Links of one shape, hinged on steel pins, form the tracks of a small robot. Distances are from the track's outer edge.
- Pitch 7.7 mm. Links bend at least 18 degrees toward the wheels and a few degrees back.
- Driving wheel: tooth rings at 0.7 to 2.9 and 31.8 to 34 mm, 20 teeth, seats of 1.8 mm radius. The inner ring guides the track.
- Idler: treads 45.3 mm across, at 3.5 to 10.5 and 31.5 to 38.5 mm. The track must not slip off.
- Pin: 1.2 mm, 44 mm long, put in from the inner edge. Head 1.8 x 0.4 mm, then 3 mm of knurl at 1.35 mm. It stays fast in one link.
- Wheel axles 28.1 mm above the floor.
- Fixed screw heads stand at 46.7 mm.
- Pull 9.3 N. 1,840,000 a year.

Acetal slides well on steel pins, and at this number the link must leave the mould finished, pin bores included. Side cores form those.

The link is 45 mm wide, 1.7 mm short of the screw heads. Four fingers reach into slots in the next link. They total 14 mm in width, so 9.3 N makes 9.3 / (14 × 1.8) ≈ 0.4 MPa beside the eyes. Knuckles of 1.6 mm radius fit the wheel's seats.

The link's own bore is 1.25 ±0.035 mm, which the knurl bites into; the fingers' eyes are 1.4 mm. They sit at 7.6 mm, so a pulled pin lies at the true 7.7. A counterbore 0.5 mm deep sinks the head.

A 3.4 mm window gives the inner tooth ring 0.6 mm each side, with one edge chamfered to lead it in. Two horns, 5.5 mm high, pass between the idler's treads with 0.3 mm to spare. The tread bar stands 3.4 mm above the pins and just meets the floor.

The model, in CadQuery:

```python
"""Track link, drawn from its outer edge (x = 0), its own pin on the X axis. The tread, which meets the floor, is up."""

import math

import cadquery as cq

DRAFT = 1
TRACK_WIDTH = 45
PITCH = 7.7
PIN_D = 1.2
PIN_HEAD_D = 1.8
HEAD_SINK = 0.5
PIN_SEAT, PIN_FREE = 1.25, 1.4  # the bores in a pin's own link and in the fingers of the link before
EYE_Y = PITCH - (PIN_FREE - PIN_D) / 2  # a pulled pin lies on the far side of its eye, at the true pitch
KNUCKLE_R, HINGE_PLAY = 1.6, 0.2
BAR_FROM, BAR_TO, BAR_TOP, BAR_END_R, BAR_BLEND = -0.8, 1.5, 3.4, 3, 0.5
NOTCHES, NOTCH_WIDTH, NOTCH_DEPTH = (15, 26, 36), 1, 0.6
FINGERS = ((6, 9), (15.5, 20.5), (26.5, 29.5), (37.5, 40.5))
FINGER_FLARE, FINGER_TOP, FINGER_RIB_END = 1.6, 2.8, 6.2
POCKET_RIM, POCKET_DEPTH = 0.8, 0.7  # in the tread of each finger and of the inner edge's tab
EDGE_TAB, EDGE_TAB_FROM = 3, 2.65
HORNS, HORN_HEIGHT, HORN_THICK, HORN_BASE, HORN_TIP = (11.7, 30.3), 5.5, 1.8, 3.6, 2
WEB_FROM, WEB_TOP, WINDOW = 5, 0.2, (HORNS[1] + HORN_THICK / 2, 34.6)
WEB_LEAD = (0.6, 1.2)  # across and up: the chamfer under a web's edge, which leads a tooth in


def link_hollows():
    """The slots under the tread bar in which the fingers of the link before turn, and the coring of the wide finger."""
    room = KNUCKLE_R + HINGE_PLAY
    slots = (
        cq.Workplane("XY", origin=(sum(FINGERS[1]) / 2, PITCH / 2, -KNUCKLE_R))
        .rect(3, 1.8)
        .extrude(2.8, taper=DRAFT)
    )
    for x0, x1 in FINGERS:
        slots = slots.union(
            cq.Workplane("YZ", origin=(x0 - HINGE_PLAY, 0, 0))
            .moveTo(0, room)
            .lineTo(-room, room)
            .lineTo(-room, -room)
            .lineTo(room, -room)
            .lineTo(room, 0)
            .threePointArc((room * math.sqrt(0.5), room * math.sqrt(0.5)), (0, room))
            .close()
            .extrude(x1 - x0 + 2 * HINGE_PLAY)
        )
    return slots


def pin_head_room():
    """The counterbore for a pin's head, with the lead-in to its seat."""
    floor, r = TRACK_WIDTH - HEAD_SINK, PIN_HEAD_D / 2 + 0.1
    return (
        cq.Workplane("XY")
        .polyline([(floor - 0.3, 0), (floor - 0.3, PIN_SEAT / 2 - 0.05), (floor, PIN_SEAT / 2 + 0.1), (floor, r),
                   (TRACK_WIDTH + 3, r), (TRACK_WIDTH + 3, 0)])
        .close()
        .revolve(360, (0, 0, 0), (1, 0, 0))
    )


web_end, rim = PITCH - KNUCKLE_R - 2 * HINGE_PLAY, POCKET_RIM

link = (
    cq.Workplane("XY", origin=(0, BAR_FROM, 0))
    .box(TRACK_WIDTH, BAR_TO - BAR_FROM, BAR_TOP, centered=False)
    .edges("|Y and >Z")
    .fillet(BAR_END_R)
    .faces("|Y")
    .edges("not <Z")
    .fillet(BAR_BLEND)
)
notches = (
    cq.Sketch()
    .push([(x, BAR_TOP) for x in NOTCHES])
    .trapezoid(1.6 * NOTCH_WIDTH, 2 * NOTCH_DEPTH, 65, angle=180)
)
link = link.cut(cq.Workplane("XZ", origin=(0, BAR_FROM, 0)).placeSketch(notches).extrude(BAR_FROM - BAR_TO))
link = link.union(cq.Workplane("YZ").circle(KNUCKLE_R).extrude(TRACK_WIDTH))

for x0, x1 in ((WEB_FROM, WINDOW[0]), (WINDOW[1], TRACK_WIDTH)):
    web = [(x0, WEB_TOP), (x0, WEB_LEAD[1] - KNUCKLE_R), (x0 + WEB_LEAD[0], -KNUCKLE_R), (x1, -KNUCKLE_R), (x1, WEB_TOP)]
    link = link.union(cq.Workplane("XZ").polyline(web).close().extrude(-web_end))

# the notch that sets off the inner edge's tab
link = link.cut(
    cq.Workplane("XY", origin=(TRACK_WIDTH, KNUCKLE_R + 0.05, 0))
    .box(4, EDGE_TAB_FROM - KNUCKLE_R - 0.05, 2 * BAR_TOP, centered=(True, False, True))
)
link = link.union(
    cq.Workplane("XY", origin=(TRACK_WIDTH - EDGE_TAB / 2, (EDGE_TAB_FROM + web_end) / 2, WEB_TOP))
    .rect(EDGE_TAB, web_end - EDGE_TAB_FROM)
    .rect(EDGE_TAB - 2 * rim, web_end - EDGE_TAB_FROM - 2 * rim)
    .extrude(POCKET_DEPTH)
)

for x0, x1 in FINGERS:
    finger = (
        cq.Workplane("YZ", origin=(x0, 0, 0))
        .moveTo(PITCH, KNUCKLE_R)
        .lineTo(BAR_TO, KNUCKLE_R)
        .lineTo(BAR_TO, -KNUCKLE_R)
        .lineTo(PITCH, -KNUCKLE_R)
        .threePointArc((PITCH + KNUCKLE_R, 0), (PITCH, KNUCKLE_R))
        .close()
        .extrude(x1 - x0)
    )
    rib = [(x0, BAR_TO), (x1 + FINGER_FLARE, BAR_TO), (x1, web_end), (x1, FINGER_RIB_END), (x0, FINGER_RIB_END)]
    pocket = [(x0 + rim, BAR_TO + 0.2), (x1 + FINGER_FLARE - rim - 0.1, BAR_TO + 0.2),
              (x1 - rim + 0.1, FINGER_RIB_END - rim), (x0 + rim, FINGER_RIB_END - rim)]
    link = (
        link.union(finger)
        .union(cq.Workplane("XY", origin=(0, 0, WEB_TOP)).polyline(rib).close().extrude(FINGER_TOP - WEB_TOP))
        .cut(cq.Workplane("XY", origin=(0, 0, FINGER_TOP)).polyline(pocket).close().extrude(-POCKET_DEPTH))
    )

for x in HORNS:
    link = link.union(
        cq.Workplane("XY", origin=(x, PITCH / 2, -KNUCKLE_R))
        .rect(HORN_THICK, HORN_BASE)
        .workplane(offset=-HORN_HEIGHT)
        .rect(HORN_THICK - 0.6, HORN_TIP)
        .loft()
    )

link = link.cut(link_hollows())
link = link.cut(
    cq.Workplane("YZ")
    .circle(PIN_SEAT / 2)
    .moveTo(EYE_Y, 0)
    .circle(PIN_FREE / 2)
    .extrude(TRACK_WIDTH)
)
link = link.cut(pin_head_room())

result = link
```
